On the fixed front of a delivery robot's roof, a black glossy cover has to hide a white formed shell and finish level with the lid behind it. The shell's flat top lies at height 568.9 and the lid's top at 572; seen from the robot's centre, flat and slopes meet at x ±168 and y −221, with R54 corners and a 7 mm blend. At the rear a rubber safety edge begins at y −97.75 as far as x ±119, then slants to y −64.75 at x ±137 and runs on outwards; the first corner is rounded R22.75, the second R1.25. A lidar pedestal 122 wide stands through the front, its rear wall at y −178 with R10 corners, and two hinge blocks stand on top, each screwed down through two Ø7 steel spacers at (±82, −121) and (±94, −121) that take the lid's forces and end at height 572. It sees sun and rain; 100 a year.

Everything here is flat and the spacers take the hinge forces, so the panel is only a skin: 3 mm black acrylic, cut by laser and bonded on. It needs no paint, and on 0.1 mm of adhesive its thickness brings the surface from 568.9 up to the lid's 572.

The outline stays 1 mm inside the line where flat and slopes meet, so the panel doesn't stand out over the slopes. Its rim does lie over the 7 mm blend, which falls away and leaves about 0.3 mm under it at the sides: the adhesive must fill this gap right to the rim, or rain creeps in. At the rear it follows the safety edge, whose line gives the panel its stepped shape. The cut-out for the pedestal leaves 0.4 mm all round and runs out through the front edge, so the panel is one piece with two arms. Four holes of 7.5 mm leave 0.25 mm round each spacer. The hinge screws therefore clamp steel, not acrylic, which would crack under them. That needs a panel no higher than the spacers: sheet sold as 3 mm can be some tenths thicker or thinner, so only sheet that measures 2.8 to 3.0 mm may be used. A thicker one would be clamped, and a thinner one would lie too far below the lid.

CAD program (OpenSCAD, mm):

```openscad
// Roof panel.

$fn = 192;

HALF_L = 300;
WALL = 3;
SEAM_GAP = 1.5;
ROOF_Z = 572;
ROOF_HALF_W = 168;
ROOF_FRONT = -221;
ROOF_REAR = 251;
ROOF_R = 54;
SHELL_TOP_Z = ROOF_Z - WALL;
LID_SEAM_Y = -60;
TONGUE_Y = -93;
TONGUE_HALF_W = 116;
TONGUE_ROOT = 134;
PEDESTAL_HALF_W = 61;
PEDESTAL_FRONT = -292;
PEDESTAL_REAR = -178;
HINGE_X = 76;
KNUCKLE_W = 24;
EDGE_W = 4;
HINGE_SPACER_HOLE = 7.5;
eps = 0.01;

HOOD_SCREWS = [
    for (block = [-HINGE_X - KNUCKLE_W, HINGE_X], x = [6, KNUCKLE_W - 6])
        [block + x, -121]
];

module rounded(half_w, front, rear, r) {
    offset(r = r) offset(delta = -r)
        translate([-half_w, front]) square([2 * half_w, rear - front]);
}

// All that lies in front of the lid's seam.
module seam_front(gap = SEAM_GAP) {
    far = HALF_L + 20;
    tip_r = 18 + gap / 2;
    root_r = 6 - gap / 2;
    offset(r = root_r) offset(delta = -root_r)
        offset(r = -tip_r) offset(delta = tip_r - gap / 2)
            polygon([
                [-far, -far], [far, -far],
                [far, LID_SEAM_Y], [TONGUE_ROOT, LID_SEAM_Y],
                [TONGUE_HALF_W, TONGUE_Y], [-TONGUE_HALF_W, TONGUE_Y],
                [-TONGUE_ROOT, LID_SEAM_Y], [-far, LID_SEAM_Y]
            ]);
}

// Hood and roof panel end short of the seam by the safety edge.
module hood_side() {
    seam_front(SEAM_GAP + 2 * EDGE_W);
}

module pedestal_plan(by = 0) {
    rounded(PEDESTAL_HALF_W + by, PEDESTAL_FRONT - by, PEDESTAL_REAR + by, 10 + by);
}

module roof_panel() {
    translate([0, 0, SHELL_TOP_Z])
        difference() {
            linear_extrude(WALL)
                intersection() {
                    rounded(ROOF_HALF_W - 1, ROOF_FRONT + 1, ROOF_REAR - 1, ROOF_R - 1);
                    hood_side();
                }
            translate([0, 0, -eps])
                linear_extrude(WALL + 2 * eps) {
                    pedestal_plan(0.4);
                    for (p = HOOD_SCREWS)
                        translate(p) circle(d = HINGE_SPACER_HOLE);
                }
        }
}

roof_panel();
```
